Behind a panelboard's hinged trim, a fixed cover must hide the live parts and show only the breakers' faces. This is its middle length. Datum: centre of its front face; x across, y up, z forward.

- Breakers: two columns of 21 at 19.05 mm pitch, centred on y = 0. Their faces need openings 58 mm wide, centred at x = ±53.75; their shoulders lie at z = -2.1.
- Four earthed brackets meet its back at z = -1.5, with 10-32 holes at (±85.7, ±217.5).
- The trim's frame seats at z = 23.3, along x = ±148. Its 10-32 screws arrive at (148, 212.5) and (-148, -178.5).
- Separate end covers start at y = ±243 and lap behind. They are screwed on at (±106.5, ±230); their side walls' inner faces are at x = ±139.
- It comes off with four screws and is earthed through the brackets.
- 4,000 a year, indoors.

The cover has to sit close over the breakers yet meet the trim 23.3 mm further forward. A shallow pan does both: a flat floor, two side walls and outward flanges at the trim's level. Skirts 10 mm deep stiffen the flanges' edges.

It is 1.5 mm steel, punched on a turret and bent on a brake. All six bends run straight along the 486 mm length, so 4,000 a year needs no special die.

Each window is 58 x 401.45 mm, which leaves 0.7 mm at each end of a full column. Both long edges are nicked at every pole. The strip between the windows is narrow, but the breakers' shoulders stop it after 0.6 mm if it is pushed.

Slots of 8.5 x 6 mm over the brackets take up error along the panel. The trim screws enter tapped collars that give 2.8 mm of thread, 3.5 turns, against under two in flat sheet. For earthing, the paint is masked at the collars, and the bracket screws' serrated heads cut through it.

The model, in CadQuery:

```python
"""Dead front. Centre plate with both breaker windows, which are nicked at every pole. Breakers or the installer's fillers close them. Origin: middle of its face."""

import cadquery as cq

UNF_10 = (4.83, 0.794)
CLEAR_10 = 5.4
COLLAR_H = 1.3
TRIM_T = 2
FRAME_T = 1.2
GROOVE_X = 148
GROOVE_DEEP = 5.5
UPPER_SCREW_Y = 191
LOWER_SCREW_Y = -200
GROOVE_Z = -TRIM_T - GROOVE_DEEP
POLE, ROWS = 19.05, 21  # 3/4 in plug-on and bolt-on branch breakers
STACK_Y = -21.5
FRONT_T, FRONT_Z, FRONT_L = 1.5, -32, 486
PAN_W, FLANGE_OUT = 274, 157
END_NOTCH_X, END_NOTCH = 81, (58, 50, 1.3)  # shallow notches in both ends: mouth, floor, depth
SKIRT = 10
WINDOW_W, WINDOW_PITCH, WINDOW_PLAY = 58, 107.5, 0.7
WINDOW_L = ROWS * POLE + 2 * WINDOW_PLAY
NICK, NICK_OFF = (2, 1.5), 6.35
FIX_X, FIX_Y, FIX_SLOT, LAP_SCREW_X, LAP_SCREW_Y = 85.7, 217.5, (8.5, 6), 106.5, 230


def four(x, y):
    return [(sx * x, sy * y) for sy in (1, -1) for sx in (-1, 1)]


def pair(x, y):
    return [(-x, y), (x, y)]


FLANGE_Z = GROOVE_Z - FRAME_T - FRONT_Z
FLANGE_UNDER = FLANGE_Z - FRONT_T


def pan_section():
    """Sharp-cornered section of the dead front: face, walls, seating flanges and skirts."""
    wall = PAN_W / 2
    half = [
        (wall + FRONT_T, -FRONT_T),
        (wall + FRONT_T, FLANGE_UNDER),
        (FLANGE_OUT - FRONT_T, FLANGE_UNDER),
        (FLANGE_OUT - FRONT_T, FLANGE_Z - SKIRT),
        (FLANGE_OUT, FLANGE_Z - SKIRT),
        (FLANGE_OUT, FLANGE_Z),
        (wall, FLANGE_Z),
        (wall, 0),
    ]
    return half + [(-x, z) for x, z in reversed(half)]


def end_notch():
    mouth, floor, depth = END_NOTCH
    return [(s * x / 2, s * y) for s in (1, -1) for x, y in ((floor, -depth), (mouth, 0), (floor, depth))]


# Folded sheet, each bend at an inner radius of its thickness
front = cq.Workplane("XZ").polyline(pan_section()).close().extrude(FRONT_L / 2, both=True)
front = (
    front.edges("|Y")
    .filter(lambda e: min(abs(e.Center().z), abs(e.Center().z - FLANGE_UNDER)) < 0.01)
    .fillet(FRONT_T)
)
front = front.edges("|Y and (>Z or <Z)").fillet(2 * FRONT_T)

# Windows with their nicks, fixing slots and lap screw holes
nicks = [
    (x + side * WINDOW_W / 2, (row - (ROWS - 1) / 2) * POLE - side * NICK_OFF)
    for x, _ in pair(WINDOW_PITCH / 2, 0)
    for side in (-1, 1)
    for row in range(ROWS)
]
front = (
    front.copyWorkplane(cq.Workplane("XY"))
    .pushPoints(pair(WINDOW_PITCH / 2, 0))
    .rect(WINDOW_W, WINDOW_L)
    .cutBlind(-FRONT_T)
    .pushPoints(nicks)
    .rect(2 * NICK[0], NICK[1])
    .cutBlind(-FRONT_T)
    .pushPoints(four(FIX_X, FIX_Y))
    .slot2D(*FIX_SLOT, angle=90)
    .cutBlind(-FRONT_T)
    .pushPoints(four(LAP_SCREW_X, LAP_SCREW_Y))
    .circle(CLEAR_10 / 2)
    .cutBlind(-FRONT_T)
)

notch = cq.Workplane("XY").polyline(end_notch()).close().extrude(-FRONT_T)
for x, y in four(END_NOTCH_X, FRONT_L / 2):
    front = front.cut(notch.translate((x, y, 0)))

# Trim screw holes with a collar drawn down from the underside of the flanges
trim_screws = [p for y in (UPPER_SCREW_Y - STACK_Y, LOWER_SCREW_Y - STACK_Y) for p in pair(GROOVE_X, y)]
collar_plane = cq.Workplane("XY", origin=(0, 0, FLANGE_UNDER - COLLAR_H))
front = (
    front.copyWorkplane(collar_plane)
    .pushPoints(trim_screws)
    .circle((UNF_10[0] + FRONT_T) / 2)
    .extrude(COLLAR_H)
    .pushPoints(trim_screws)
    .circle(UNF_10[0] / 2)
    .cutBlind(COLLAR_H + FRONT_T)
)

result = front
```
